A washable prefilter lies in the roof of a clean bench, over the blower. It needs a pan under the roof that carries it, lets the air through and guards the blower while the filter is out being washed.

Heights are from the roof's underside, horizontal sizes from the prefilter's centre.

- Prefilter: 600 x 440 x 21 mm, 0.5 kg. Its top lies level with the top of the roof.
- Roof: 1.2 mm steel, with an opening of 603 x 443 mm.
- Air: 750 m³/h downward, at a loss of a few pascals.
- A 12 mm test finger must not get through.
- The blower's highest part can rise to 79 mm below the roof.
- To the rear there are 260 mm of room, to the front 289 mm.
- Make 400 a year.

The pan is a shallow box with a slotted floor, laser cut from 1.2 mm DC01 steel, folded, and powder coated after welding to the roof.

Its depth follows from the filter. To lie level with the roof's top, a 21 mm filter needs a floor 21 - 1.2 = 19.8 mm below the roof's underside. The box is 606 x 446 mm outside, so its walls stand just outside the edge of the roof opening and don't catch the filter. The front and rear walls turn outward in 16 mm flanges, which lie flat on the roof for welding. The side walls simply end against it.

The floor has 155 slots of 104 x 9 mm. A 12 mm finger can't enter a 9 mm slot. Together they open 0.142 m², so the air passes at 0.208 / 0.142 = 1.5 m/s. Its dynamic pressure is then 0.6 x 1.5² = 1.4 Pa, which keeps the loss to a few pascals. Webs of 5 mm between the slots carry the half-kilogram filter.

The part in CadQuery (millimetres):

```python
"""Prefilter pan. z = 0 is the underside of its floor; the roof's underside lies at z = 21."""

import cadquery as cq

T = 1.2
PREFILTER = (600, 440)
PREFILTER_H = 21

x, y = (size / 2 + 3 for size in PREFILTER)
depth = PREFILTER_H - T

# Base with the long walls, which fold out again into a rim
pan = (
    cq.Workplane("YZ")
    .lineTo(y - 2 * T, 0)
    .tangentArcPoint((y, 2 * T), relative=False)
    .lineTo(y, depth - T)
    .tangentArcPoint((y + T, depth), relative=False)
    .lineTo(y + 16, depth)
    .lineTo(y + 16, depth + T)
    .lineTo(y + T, depth + T)
    .tangentArcPoint((y - T, depth - T), relative=False)
    .lineTo(y - T, 2 * T)
    .tangentArcPoint((y - 2 * T, T), relative=False)
    .lineTo(0, T)
    .close()
    .extrude(x - 2 * T, both=True)
    .mirror("XZ", union=True)
)

# Plain end walls
ends = (
    cq.Workplane("XZ")
    .lineTo(x - 2 * T, 0)
    .tangentArcPoint((x, 2 * T), relative=False)
    .lineTo(x, depth + T)
    .lineTo(x - T, depth + T)
    .lineTo(x - T, 2 * T)
    .tangentArcPoint((x - 2 * T, T), relative=False)
    .lineTo(0, T)
    .close()
    .extrude(y - 2 * T, both=True)
    .mirror("YZ", union=True)
)

# A field of slots that lie along x
slots = (
    cq.Workplane("XY", origin=(0, 0, -3))
    .rarray(114, 14, 5, 31)
    .slot2D(104, 9)
    .extrude(6)
)

result = pan.union(ends).cut(slots)
```
